This plate is the main floor of a small camera quadcopter. Arms hang under it; electronics stand on it. Positions are x, y in mm from its centre, nose toward +y.
- Four 7 mm thick arms are clamped between it and a lower plate. Their M3 screws pass at (±9.6, ±33.8), and at (±18.7, ±25.6), where the thread must stay with this plate.
- M3 posts for the roof stand at (±9.6, ±33.8), (±16.3, 86.5) and (±10.3, -96).
- Electronics: M3 on a 30.5 mm square and M2 on a 20 mm square, about (0, 0) and again about (0, -63.3).
- Two upright camera plates, 2.5 mm thick, plug in with 6 mm long tabs at x ±10.75, y 70.5 and 94.
- Full thrust puts 5.3 N m of bending on it at y ±10.
- Low mass; outdoor use.
- 2,000 a year.

The plate must be light and stiff, and everything on it is located by holes, so I rout it from 3 mm carbon-fibre laminate in one flat outline.

It is about 204 mm long and 50 mm wide. The width is greatest at the arm screws and drops at the waist. At y = 10 the holes and the centre slot leave 27.4 mm, a modulus of 27.4 x 3²/6 = 41 mm³. The 5.3 N m gives 129 MPa there, against the sheet's 500 MPa.

The outer arm screws get 4.2 mm holes for pressed-in nuts, so their threads stay with the plate. Other M3 holes are 3.2 mm and M2 holes 2.2 mm. The tab slots have 0.2 mm of play, and 1.6 mm round reliefs at their corners, because a router leaves a radius that would keep a square tab out. Windows at nose and tail save mass where few parts stand.

The model, in FreeCAD:

```python
"""Middle plate."""

import math

import FreeCAD as App
import Part
from FreeCAD import Vector

MIDDLE_T = 3
M2_HOLE = 2.2
M3_HOLE = 3.2
PRESS_NUT_HOLE = 4.2
STACK_PITCH, SMALL_PITCH = 30.5, 20  # the 30.5 mm M3 and 20 mm M2 standard squares of FPV boards
NOSE_POST, ARM_POST, TAIL_POST, ARM_NUT = (16.3, 86.5), (9.6, 33.8), (10.3, -96), (18.7, 25.6)
VTX_Y = -63.3
CORNER_R = 2
MIDDLE_EDGE = [(4, 100.5, 6), (10, 102.5, 4), (16, 98.5, 8), (20, 91, 8), (20.6, 84, 4), (16.3, 79.5), (17, 39.5, 4), (24.8, 30), (25, 24.5), (20, 18.5), (20, 13),
               (17.2, 9), (17.2, -9), (20, -13), (20, -18.5), (25, -24.5), (24.8, -30), (19.3, -39, 4), (19.3, -51), (13, -56), (12.5, -70), (19, -75), (19.3, -81),
               (14.7, -85), (14.7, -99.5), (9, -102.5), (4, -100.3)]
NOSE_WINDOW, TAIL_WINDOW = [(0, 59.5), (5, 64), (4.5, 76.5), (0, 80)], [(0, -77.5), (6.3, -81.5), (4.2, -92.5)]
FLOOR_HOLES = [(26.5, 11), (49, 7)]  # y and diameter
FLOOR_SLOTS = [(0, 22, 5), (VTX_Y, 20, 6)]  # y, length and width
TIE_HOLE = (5.3, 56)
CAMERA_W = 19
CAMERA_PLATE_T = 2.5
TAB_L = 6
TAB_PLAY = 0.2
RELIEF_D = 1.6
FLOOR_TABS = (70.5, 94)


def prism(arcs):
    """A plate-thick solid whose outline is arcs (start, middle, end) joined by lines."""
    edges = []
    for i, (start, middle, end) in enumerate(arcs):
        edges.append(Part.LineSegment(arcs[i - 1][2], start).toShape())
        edges.append(Part.Arc(start, middle, end).toShape())
    return Part.Face(Part.Wire(edges)).extrude(Vector(0, 0, MIDDLE_T))


def directions(points, i):
    """Unit vectors from point i to the points before and after it, and between the two."""
    before = (points[i - 1] - points[i]).normalize()
    after = (points[(i + 1) % len(points)] - points[i]).normalize()
    return before, after, (before + after).normalize()


def rounded(corners, radius=CORNER_R):
    """A solid with rounded corners (x, y) or (x, y, radius)."""
    points = [Vector(c[0], c[1], 0) for c in corners]
    arcs = []
    for i, (p, c) in enumerate(zip(points, corners)):
        r = c[2] if len(c) > 2 else radius
        before, after, inward = directions(points, i)
        half = before.getAngle(after) / 2
        setback = r / math.tan(half)
        arcs.append((p + before * setback, p + inward * (r / math.sin(half) - r), p + after * setback))
    return prism(arcs)


def other_side(corners):
    return [(-x, *rest) for x, *rest in reversed(corners) if x]


def both_sides(half):
    return [*half, *other_side(half)]


def pair(x, y):
    return [(x, y), (-x, y)]


def four(x, y, about=0):
    return [*pair(x, about + y), *pair(x, about - y)]


STACK_HOLES = four(STACK_PITCH / 2, STACK_PITCH / 2)
VTX_HOLES = four(STACK_PITCH / 2, STACK_PITCH / 2, VTX_Y)
END_POSTS = [*pair(*NOSE_POST), *pair(*TAIL_POST)]
POSTS = [*four(*ARM_POST), *END_POSTS]
TAB_X = (CAMERA_W + CAMERA_PLATE_T) / 2


def floor_slot(y, length, width):
    """A round-ended slot along y."""
    r, h = width / 2, (length - width) / 2
    return prism([
        (Vector(r, y + h, 0), Vector(0, y + h + r, 0), Vector(-r, y + h, 0)),
        (Vector(-r, y - h, 0), Vector(0, y - h - r, 0), Vector(r, y - h, 0)),
    ])


def tab_slots(places):
    """Slots for the camera plates' tabs, with drilled corners."""
    width, length = CAMERA_PLATE_T + TAB_PLAY, TAB_L + TAB_PLAY
    r = RELIEF_D / 2
    slots = []
    for x, y in [p for place in places for p in pair(TAB_X, place)]:
        points = [Vector(x + i * width / 2, y + j * length / 2, 0) for i, j in ((-1, -1), (1, -1), (1, 1), (-1, 1))]
        arcs = []
        for i, p in enumerate(points):
            before, after, inward = directions(points, i)
            arcs.append((p + before * r, p - inward * r, p + after * r))
        slots.append(prism(arcs))
    return slots


def holes(places, diameter):
    return [Part.makeCylinder(diameter / 2, MIDDLE_T + 2, Vector(x, y, -1)) for x, y in places]


plate = rounded(both_sides(MIDDLE_EDGE))
cuts = [rounded(both_sides(window), 1.3) for window in (NOSE_WINDOW, TAIL_WINDOW)]
for y, length, width in FLOOR_SLOTS:
    cuts.append(floor_slot(y, length, width))
cuts += tab_slots(FLOOR_TABS)
for y, diameter in FLOOR_HOLES:
    cuts += holes([(0, y)], diameter)
cuts += holes([*POSTS, *STACK_HOLES, *VTX_HOLES], M3_HOLE)
cuts += holes(four(*ARM_NUT), PRESS_NUT_HOLE)
cuts += holes([*four(SMALL_PITCH / 2, SMALL_PITCH / 2), *four(SMALL_PITCH / 2, SMALL_PITCH / 2, VTX_Y), *pair(*TIE_HOLE)], M2_HOLE)

result = plate.cut(cuts).removeSplitter()
Part.show(result)
```
